In a vial filling machine, a shuttle carries a rack between two stations, and this part locates the rack on it. The rack's foot is 127.76 x 85.48 mm, with corner radii that vary by maker, and is set in by hand from above. With the origin at the centre of the shuttle plate's flat top and y along the rack, two 5 mm dowels stand 7 mm proud at y = ±75, and two M4 threads lie at y = ±10. The rack must stand 4 mm above the plate. It weighs 1.5 kg, is pressed down with up to 190 N and twisted with up to 13 N m while caps are turned. A guard stands at y = -84, and there is 50 mm of room to each side of the centreline. Spills and daily wiping are normal; 40 are needed a year.

The rack has to drop in easily, yet stay square under 13 N m. I mill a 94 x 168 x 8 mm plate from 6061 and anodise it against spills. The pocket is 4 mm deep and leaves 0.3 mm on every side of the foot. Over the rack's 128 mm length the twist makes only about 100 N at each end, so side walls of nearly 4 mm are ample.

A cutter leaves round corners, which would foul a rack with sharp ones. I relieve each corner with a 6.4 mm hole that reaches 1 mm past both walls, so any corner radius fits. A 1 mm chamfer round the mouth leads the rack in.

The dowel holes are 5.05 mm and lie in the end lands, outside the pocket. The two M4 screws are countersunk 2.25 mm into the 4 mm floor, so their heads lie flush under the rack.

The model, in build123d:

```python
"""Nest."""

import math
from build123d import *

UP = (0, 0, 1)
DOWN = (0, 0, -1)
CLEAR = {3: 3.4, 4: 4.5, 5: 5.5, 6: 6.6, 8: 9}
LEAD_IN = 0.5
PLAY = 0.05
NEST_W = 94
NEST_L = 168
NEST_T = 8
NEST_POCKET = 4
RACK_W, RACK_L, RACK_PLAY, RELIEF_R = 85.48, 127.76, 0.3, 3.2  # ANSI/SLAS 1-2004 footprint
NEST_DOWELS, NEST_SCREWS = [(0, -75), (0, 75)], [(0, -10), (0, 10)]


def square_of(half, centre=(0, 0)):
    return [(centre[0] + a, centre[1] + b) for a in (-half, half) for b in (-half, half)]


def at_z(z, points):
    return [(x, y, z) for x, y in points]


def facing(points, way):
    return [Plane(p, z_dir=way).location for p in points]


def outline(corners, plane=Plane.XY):
    """A sketch through corners (x, y) or (x, y, radius)."""
    points, edges, ends = [Vector(c[0], c[1]) for c in corners], [], []
    for k, (p, corner) in enumerate(zip(points, corners)):
        if len(corner) == 2 or not corner[2]:
            ends.append((p, p))
            continue
        a, b = (points[k - 1] - p).normalized(), (points[(k + 1) % len(points)] - p).normalized()
        half, r = math.radians(a.get_angle(b)) / 2, corner[2]
        ends.append((p + a * (r / math.tan(half)), p + b * (r / math.tan(half))))
        edges.append(Edge.make_three_point_arc(ends[-1][0], p + (a + b).normalized() * (r / math.sin(half) - r), ends[-1][1]))
    edges += [Edge.make_line(ends[k - 1][1], ends[k][0]) for k in range(len(ends)) if (ends[k - 1][1] - ends[k][0]).length > 1e-6]
    return plane * Face(Wire(edges))


def rectangle(x0, x1, y0, y1, r=0, plane=Plane.XY):
    return outline([(x0, y0, r), (x1, y0, r), (x1, y1, r), (x0, y1, r)], plane)


def boss(points, way, d, length, mode=Mode.ADD):
    with Locations(*facing(points, way)):
        Cylinder(d / 2, length, align=(Align.CENTER, Align.CENTER, Align.MIN), mode=mode)


def drill(points, way, d, depth):
    boss(points, way, d, depth, Mode.SUBTRACT)


def countersink(points, way, d, mouth, angle=90):
    with Locations(*facing(points, way)):
        Cone(mouth / 2, d / 2, (mouth - d) / 2 / math.tan(math.radians(angle / 2)), align=(Align.CENTER, Align.CENTER, Align.MIN), mode=Mode.SUBTRACT)


def seat(points, way, d, depth, lead=LEAD_IN):
    drill(points, way, d, depth)
    countersink(points, way, d, d + 2 * lead)


def rack_pocket(top):
    """Its corners are relieved, so that it takes a rack of any corner radius."""
    u, v, inset = RACK_W / 2 + RACK_PLAY, RACK_L / 2 + RACK_PLAY, RELIEF_R - 1
    extrude(rectangle(-u, u, -v, v, RELIEF_R, Plane.XY.offset(top)), NEST_POCKET, dir=DOWN, mode=Mode.SUBTRACT)
    drill([(a * (u - inset), b * (v - inset), top) for a, b in square_of(1)], DOWN, 2 * RELIEF_R, NEST_POCKET)
    chamfer(faces().sort_by(Axis.Z)[-1].inner_wires()[0].edges(), 1)


floor = NEST_T - NEST_POCKET
with BuildPart() as p:
    extrude(rectangle(-NEST_W / 2, NEST_W / 2, -NEST_L / 2, NEST_L / 2, 4), NEST_T, dir=UP)
    rack_pocket(NEST_T)
    seat(at_z(0, NEST_DOWELS), UP, 5 + PLAY, NEST_T)
    drill(at_z(0, NEST_SCREWS), UP, CLEAR[4], floor)
    countersink(at_z(floor, NEST_SCREWS), DOWN, CLEAR[4], 9)

result = p.part
```
